Six of these hold the deck of a robot's cart coupler above its floor, 52 mm from face to face. The deck is 10 mm thick and the floor 8 mm; both have countersunk clearance holes for M6 screws, in line with each other. People may stand on the deck, which puts up to 2,200 N on it, and in the worst case all of it above one support. The nearest wall is 21 mm from a support's axis. The deck is taken off for service while the supports stay on the floor. That makes 6,000 a year.

Since the deck comes off alone, each end needs its own screw. The pillar is therefore a plain 20 mm round bar, 52 mm long, with an M6 thread in both ends. Both ends are alike, so it can't be fitted the wrong way up.

The threads are 15 mm deep. A 20 mm screw enters 12 mm through the floor and 10 mm through the deck, so neither bottoms out, and solid metal remains between the two holes.

All 2,200 N on one pillar presses on the 286 mm² left round the tapped hole at 8 MPa, so strength doesn't set the diameter. The 20 mm gives the countersunk plates a broad seat and stays 11 mm clear of the wall.

At 6,000 a year it suits a bar-fed lathe: face, chamfer, drill and tap, then the same again at the other end. 6061 turns cleanly and is left bare inside the housing.

CAD program (OpenSCAD, mm):

```openscad
// Pillar.

$fn = 96;
eps = 0.01;

BASE_H = 300;
CARRIER_TOP = 370;
LID_T = 10;
TUB_T = 8;
TUB_Z = BASE_H + TUB_T;
LID_Z = CARRIER_TOP - LID_T;
THREAD = 6;
PITCH = 1;
TAP_DRILL = 5;
LEAD = 0.5;  // chamfer on the outer edge of each end
PILLAR_D = 20;
PILLAR_THREAD = 15;

high = LID_Z - TUB_Z;

// Flat-bottomed hole along -z from the origin.
module bore(d, depth) {
    translate([0, 0, -depth])
        cylinder(d = d, h = depth + eps);
}

// Tapped hole; the tap drill goes three pitches deeper.
module blind_thread(size, depth) {
    bore(size, depth);
    bore(TAP_DRILL, depth + 3 * PITCH);
}

module pillar() {
    r = PILLAR_D / 2;
    difference() {
        rotate_extrude()
            polygon([
                [0, 0],
                [r - LEAD, 0],
                [r, LEAD],
                [r, high - LEAD],
                [r - LEAD, high],
                [0, high]
            ]);
        translate([0, 0, high])
            blind_thread(THREAD, PILLAR_THREAD);
        rotate([180, 0, 0])
            blind_thread(THREAD, PILLAR_THREAD);
    }
}

pillar();
```
